This part closes a slide-in server supply: top, sides and front bulkhead. Datum: middle (x), face (y), underside (z), mm.
- Bay 137x125; module ends at y 205.
- Chassis floor, top z 1: two M3 screws rise through it at x -44/26, y 14. Its flanges, outside at x ±67, are tapped M3 at y/z 50/16, 190/16, 190/100. Above z 23.5 they step out to x ±68 between y 197 and 200.
- Bulkhead, front y 6: fan 92 at x -17.25, z 62, bore 88.2, holes 82.5 apart; no 12 mm finger through. Front-plate posts, barrel 4.2, at x -61/42.5, z 6/118. Pad posts, diameter 7.6, at x 53.8, z 46/83, stop after 4.9 leftward. Screw heads 6.6 at x 54, z 10.5/113.5. Lamp board 12x40 at x 36, z 54.5.
- Right side: catch 12 high, y 16-32, z 88; M3 at y 95, z 52/82.
- Top: board posts, barrel 5.4, at x/y -61/40.5, 61/28, ±61/192; barrel 4.2 at 16/38.5, 43/80, -22/112.
- 60,000 yearly.

Three walls and a bulkhead can come from one blank, so I fold them from 1 mm galvanised steel on a progressive die, which 60,000 a year pays for. Bends have a 1 mm inside radius, with reliefs where the bulkhead meets the sides.

The bulkhead is also the fan guard: 5 mm holes, 6.6 mm apart, fill the fan's circle and stop a 12 mm finger. Its two post slots end exactly where the pad's travel does, so the sheet is the stop.

The bulkhead's lower edge turns back as a 90 mm foot on the chassis floor. A plain 1 mm sheet would hold two turns of M3; collars make it 2.1 mm, or four turns.

Side screws and spring screws are countersunk, because the bay leaves only 0.5 mm a side. The catch's window is 17.5 x 13.5 mm, 0.75 mm clear above and below the catch. Posts for the board press into plain round holes.

CAD program (CadQuery, mm):

```python
"""Cover."""

import math
import cadquery as cq

W, H, D = 136, 124, 205
T, R = 1, 1  # sheet, and the inside radius of its bends
BEND = T + R
IN = W / 2 - T  # inside of the cover's sides
MID = H / 2
WALL_Y = 6  # front wall
SIDE_Z, SIDE_END = 3, 196  # lower and rear edges of the cover's sides
NOTCHES, NOTCH_L, NOTCH_W = [(-1, 120), (1, 113)], 13, 3  # side and y
FOOT_X, FOOT_W, FOOT_END = -9, 90, 20  # the front wall's foot
SIDE_SCREWS = [(50, 16), (190, 16), (190, 100)]  # y, z
FOOT_SCREWS = [(FOOT_X + s * 35, 14) for s in (-1, 1)]
VENT, VENT_PITCH, VENT_ROW = 5, 6.6, 5.7
COLLAR = 1.1
SUNK_D = 5.6
SUNK_HOLE = 4.2
STANDOFF_D = 5.4
POST_HOLE = 4.2
FRONT_SCREWS = [(x, MID + s * 56) for x in (-61, 42.5) for s in (-1, 1)]
LAMP_X = 36
LAMP_Z = 54.5
LAMP_BOARD = (12, 40)
GRILLE_X = -17.25
HANDLE_X = 54
HANDLE_BOLT = 51.5
POST_X, POSTS, POST_D = 53.8, (46, 83), 7.6
LEAF_Z = 67
LEAF_SCREWS = [(95, LEAF_Z + s * 15) for s in (-1, 1)]
CATCH_Y = 16
CATCH_Z = 88
CATCH_L = 16
CATCH_W = 12
PIVOT_Y, SWING = 62, 5  # the leaf bends over its length, as if hinged here by so many degrees
STROKE = (PIVOT_Y - WALL_Y) * math.tan(math.radians(SWING))
FAN_P = 82.5
FAN_BORE = 88.2
FAN_SCREWS = [(GRILLE_X + i * FAN_P / 2, MID + k * FAN_P / 2) for i in (-1, 1) for k in (-1, 1)]
TOP_STANDOFFS = [(-61, 40.5), (61, 28), (-61, 192), (61, 192)]
INPUT_MIDDLE = [(-16, 38.5), (-43, 80), (22, 112)]  # flush standoffs, in the board's own x, which runs opposite to the cover's


def front(y):
    """The x, z plane at y, facing forward."""
    return cq.Workplane("XZ", origin=(0, y, 0))


def vents(x, z, columns, rows):
    """A staggered field of holes about x, z."""
    return [(x + (i - (columns - 1 - k % 2) / 2) * VENT_PITCH, z + (k - (rows - 1) / 2) * VENT_ROW)
            for k in range(rows) for i in range(columns - k % 2)]


# top and sides
cover = (
    front(SIDE_END)
    .moveTo(-W / 2, SIDE_Z)
    .vLineTo(H - BEND)
    .tangentArcPoint((BEND, BEND))
    .hLineTo(W / 2 - BEND)
    .tangentArcPoint((BEND, -BEND))
    .vLineTo(SIDE_Z)
    .hLine(-T)
    .vLineTo(H - BEND)
    .tangentArcPoint((-R, R))
    .hLineTo(-IN + R)
    .tangentArcPoint((-R, -R))
    .vLineTo(SIDE_Z)
    .close()
    .extrude(SIDE_END - WALL_Y)
)

# corner reliefs
cover = cover.cut(cq.Workplane(origin=(0, WALL_Y, H)).box(W, 2 * BEND, 2 * BEND + 1))

# front wall
wall = (
    cq.Workplane("YZ")
    .moveTo(D, H)
    .hLineTo(WALL_Y + BEND)
    .tangentArcPoint((-BEND, -BEND))
    .vLineTo(0)
    .hLine(T)
    .vLineTo(H - BEND)
    .tangentArcPoint((R, R))
    .hLineTo(D)
    .close()
    .extrude(W / 2 - BEND, both=True)
)
cover = cover.union(wall).cut(
    cq.Workplane(origin=(FOOT_X, WALL_Y + T / 2, 0))
    .box(FOOT_W + 3, T, 4.5, centered=(True, True, False))
)

# its foot
foot = (
    cq.Workplane("YZ", origin=(FOOT_X, 0, 0))
    .moveTo(WALL_Y, 4.5)
    .vLineTo(T + BEND)
    .tangentArcPoint((BEND, -BEND))
    .hLineTo(FOOT_END)
    .vLine(T)
    .hLineTo(WALL_Y + BEND)
    .tangentArcPoint((-R, R))
    .vLineTo(4.5)
    .close()
    .extrude(FOOT_W / 2, both=True)
)
cover = cover.union(foot)

# fan guard, and openings for latch, lamps and screw heads
grille = [p for p in vents(GRILLE_X, MID, 13, 15) if math.dist(p, (GRILLE_X, MID)) < FAN_BORE / 2 - 1]
cover = (
    cover
    .cut(front(WALL_Y).pushPoints(grille).circle(VENT / 2).extrude(-T))
    .cut(front(WALL_Y).pushPoints(FAN_SCREWS).circle(2.6).extrude(-T))
    .cut(
        front(WALL_Y)
        .pushPoints([(POST_X + 1 - STROKE / 2, z) for z in POSTS])  # their left ends stop the pushed pad
        .rect(STROKE + POST_D + 2, POST_D + 1.2)
        .extrude(-T)
        .edges("|Y")
        .fillet(2.5)
    )
    .cut(
        front(WALL_Y)
        .center(LAMP_X, LAMP_Z)
        .rect(LAMP_BOARD[0] + 0.8, LAMP_BOARD[1] + 0.8)
        .extrude(-T)
        .edges("|Y")
        .fillet(1)
    )
    .cut(
        front(WALL_Y)
        .pushPoints([(HANDLE_X, MID + s * HANDLE_BOLT) for s in (-1, 1)])
        .circle(3.7)
        .extrude(-T)
    )
)

# window for the catch
cover = cover.cut(
    cq.Workplane("YZ", origin=(IN, 0, 0))
    .center(CATCH_Y - 1 + (CATCH_L + 1.5) / 2, CATCH_Z)
    .rect(CATCH_L + 1.5, CATCH_W + 1.5)
    .extrude(T)
    .edges("|X")
    .fillet(1)
)

for s, y in NOTCHES:
    cover = cover.cut(cq.Workplane(origin=(s * W / 2, y, H)).box(2 * BEND + 0.4, NOTCH_L, 2 * NOTCH_W))

# extruded collars, tapped M3
cover = cover.union(
    cq.Workplane(origin=(0, 0, 2 * T)).pushPoints(FOOT_SCREWS).circle((3 + T) / 2).extrude(COLLAR)
).cut(
    cq.Workplane(origin=(0, 0, 2 * T)).pushPoints(FOOT_SCREWS).circle(1.5).extrude(T + R, both=True)
)

# countersinks
cover = (
    cover
    .copyWorkplane(cq.Workplane("YZ", origin=(W / 2, 0, 0)))
    .pushPoints(SIDE_SCREWS + LEAF_SCREWS)
    .cskHole(SUNK_HOLE, SUNK_D, 90, depth=T)
)
cover = (
    cover
    .copyWorkplane(cq.Workplane("ZY", origin=(-W / 2, 0, 0)))
    .pushPoints([(z, y) for y, z in SIDE_SCREWS])
    .cskHole(SUNK_HOLE, SUNK_D, 90, depth=T)
)

# clinch holes
top = cq.Workplane(origin=(0, 0, H))
cover = (
    cover
    .cut(top.pushPoints(TOP_STANDOFFS).circle(STANDOFF_D / 2).extrude(-T, combine=False))
    .cut(front(WALL_Y).pushPoints(FRONT_SCREWS).circle(POST_HOLE / 2).extrude(-T))
    .cut(top.pushPoints([(-x, y) for x, y in INPUT_MIDDLE]).circle(POST_HOLE / 2).extrude(-T, combine=False))
)

result = cover
```
